Please design the ring that a user twists to lock one tripod leg tube in another. Half a turn should lock or free it.

Measure from the outer tube's end. Behind it, that tube carries a male thread 22 x 1, 15 mm long. In front of it sits a slit plastic ring round the 16 mm inner tube. The ring is 7 mm long and 19.3 mm in diameter for its first 3 mm, then narrows by 0.16 mm in radius for each millimetre. Your part has to squeeze it shut. A rubber grip goes round the outside later.

Keep within 12 mm in front of the tube's end, 17 mm behind it, and 30 mm in diameter. A centred payload puts about 11 N along the leg, and the lock lives outdoors with sand about. Quantity: 150,000 a year.

Thread and cone must share one axis, or the ring would grip on one side. So the collar is turned from 6061-T6 with both cut in one chucking, then anodised against wear and weather.

The cone has the ring's own taper, 0.16, so it bears along the whole slope. It is cut 0.04 mm smaller in radius than the ring and starts to squeeze as it comes home. Half a turn advances it 0.5 mm and closes the ring by another 0.08 mm a side. The cone runs on 2 mm past the ring's tip, which leaves travel for tightening and wear.

A 1 mm lip at the front has a 16.6 mm bore, 0.3 mm clear of the inner tube all round, and keeps the ring in. The outside is a 24 mm cylinder for the rubber, bevelled at the front, with 1 mm of metal over the thread. The collar reaches 10 mm in front of the tube's end and 16 mm behind.

The model, in CadQuery:

```python
"""Lock collar 19."""

import cadquery as cq

TUBE_STEP = 3
RING_T = 1.6
RING_TAPER = 0.16
COLLAR_TOP, COLLAR_END = 16, -10


def make_collar(d):
    r, thread = (d - TUBE_STEP) / 2, (d + TUBE_STEP) / 2
    return (
        cq.Workplane("XZ")
        .polyline([
            (r + 0.3, COLLAR_END),
            (thread, COLLAR_END),
            (thread + 1, COLLAR_END + 1.5),
            (thread + 1, COLLAR_TOP),
            (thread, COLLAR_TOP),
            (thread, -3),
            (r + RING_T, -3),
            (r + RING_T + (COLLAR_END + 4) * RING_TAPER, COLLAR_END + 1),
            (r + 0.3, COLLAR_END + 1),
        ])
        .close()
        .revolve(360, (0, 0, 0), (0, 1, 0))
    )


result = make_collar(19)
```
